This is the floor under the robot, in the front left quarter of a grinding cabin. Twenty-four are needed a year.

- Field to cover, from its front left corner: 1,990 mm to the right, 2,440 to the rear. The left edge meets a frame tube; the right edge meets the next floor plate, and so does the rear edge, where the cabin's rear half is bolted on.
- It lies on cross tubes 60 wide, with at most 640 clear between them.
- The robot's stand sits on top. Under the floor, two solid bars 80 wide carry it, centred at x = 1,000 and 1,740.
- Through each bar pass four M20 floor anchors at y = 1,890, 2,030, 2,170 and 2,310, and into it go three M16 screws at y = 1,960, 2,100 and 2,240.
- The stand's load is clamped between stand and bars. Elsewhere people walk.
- Dry grinding dust must not fall through.

Since the robot's load goes straight down from stand to bars, the floor is only squeezed there. Elsewhere it spans up to 640 between cross tubes and carries people. A heavy person's 1,000 N on a foot 100 across, midway between tubes, bends 3 mm plate at 3 × 1,000 / (2π × 3²) × (1.3 × ln(2 × 640 / (π × 50)) + 1) = 198 MPa even if its edges could tilt, and S235 yields at 235. Welded down, it gives by at most 0.079 × 1,000 × 640² / (210,000 × 3³) = 5.7 mm: springy underfoot, but it holds, save at the right edge, which needs a tube under it. That lets me use 3 mm mild steel S235 for the whole field, 1,990 × 2,440 mm, welded to the frame and the cross tubes. One piece leaves no seam under the stand for dust to fall through. The right edge only butts on the next plate, and between the cross tubes nothing holds it up. A foot close to it has plate on one side only and bends it about twice as hard, 2 × 198 = 396 MPa, so as the frame is drawn that edge would yield. Lengths of 60 tube must go in under this seam, between the cross tubes, with both plates welded to them. Then the edges can't move apart underfoot, and that seam, and the left edge along the frame tube, get an unbroken bead of sealant after welding. The rear edge gets its bead once the cabin's rear half is bolted on.

The plate is laser-cut flat, with the holes in the same cut, so their pattern is as true as the outline. Eight holes of 22 pass the anchors and six of 17.5 the screws; the play takes up the welding of the frame. There are no other openings. Its weight is 1.99 × 2.44 × 3 × 7.85 = 114 kg, so it goes in by crane.

CAD program (build123d, mm):

```python
"""Plinth deck. The origin is the middle of its underside, 995 to the right of the front left corner and 1220 to the rear; x points right, y to the rear and z up. ARM_FOOT, the middle of the robot's stand, counts from the front right corner."""

from collections import namedtuple
from build123d import *

Tapped = namedtuple("Tapped", "on at d depth through", defaults=(False,))
CLEAR = {3: 3.4, 4: 4.5, 5: 5.5, 6: 6.6, 8: 9, 10: 11, 12: 13.5, 16: 17.5, 20: 22, 24: 26}
X = Vector(1, 0, 0)
Z = Vector(0, 0, 1)
MIDDLE = [(0, 0)]


def on(normal, x=0, y=0, z=0):
    """The plane through a point. Its x is the piece's X (Y on a face that looks along X), reversed on faces that look along +Y or -X, and its y points up on upright faces."""
    return Plane((x, y, z), X if normal.Z else Z.cross(normal), normal)


def grid(dx, dy, nx=2, ny=2, at=(0, 0)):
    return [(at[0] + dx * (i - (nx - 1) / 2), at[1] + dy * (j - (ny - 1) / 2)) for i in range(nx) for j in range(ny)]


ARM_FOOT = (-620, 2100, 770)
HALF_WIDTH = 2050
MODULE = 2440
TUBE = 60
DECK_THICK = 3
INSIDE = HALF_WIDTH - TUBE
SOLE_BARS = grid(740, 0, 2, 1)
SOLE_HOLES = grid(0, 140, 1, 4)
SOLE_SCREWS = Tapped(on(Z, z=TUBE), grid(0, 140, 1, 3), 16, 35)


def outline(size, plane=Plane.XY, at=MIDDLE):
    with BuildSketch(plane) as sketch:
        with Locations(*at):
            if not isinstance(size, tuple):
                Circle(size / 2)
            elif len(size) == 2:
                Rectangle(*size)
            else:
                RectangleRounded(*size)
    return sketch.sketch


def figure(points, plane=Plane.XY):
    """A closed outline through (x, y) or (x, y, corner radius)."""
    with BuildSketch(plane) as sketch:
        corners = [p[:2] for p in points]
        clockwise = sum(a[0] * b[1] - b[0] * a[1] for a, b in zip(corners, corners[1:] + corners[:1])) < 0
        Polygon(*corners[::-1 if clockwise else 1], align=None)
        for x, y, radius in (p for p in points if len(p) > 2):
            fillet(sketch.vertices().sort_by_distance((x, y, 0))[0], radius)
    return sketch.sketch


def recess(size, z0, z1, plane=Plane.XY, at=MIDDLE, taper=0):
    extrude(outline(size, plane.offset(z0), at), z1 - z0, taper=taper, mode=Mode.SUBTRACT)


def moved(points, by):
    return [(x + by[0], y + by[1]) for x, y in points]


def plinth_holes(about=(0, 0)):
    return [(CLEAR[d], [p for bar in moved(SOLE_BARS, about) for p in moved(holes, bar)]) for d, holes in ((20, SOLE_HOLES), (SOLE_SCREWS.d, SOLE_SCREWS.at))]


size = (INSIDE, MODULE)
t = DECK_THICK
holes = plinth_holes((ARM_FOOT[0] + INSIDE / 2, ARM_FOOT[1] - MODULE / 2))

with BuildPart() as flat:
    extrude(figure(size) if isinstance(size, list) else outline(size), t)
    for hole, at in holes:
        recess(hole, 0, t, at=at)

result = flat.part
```
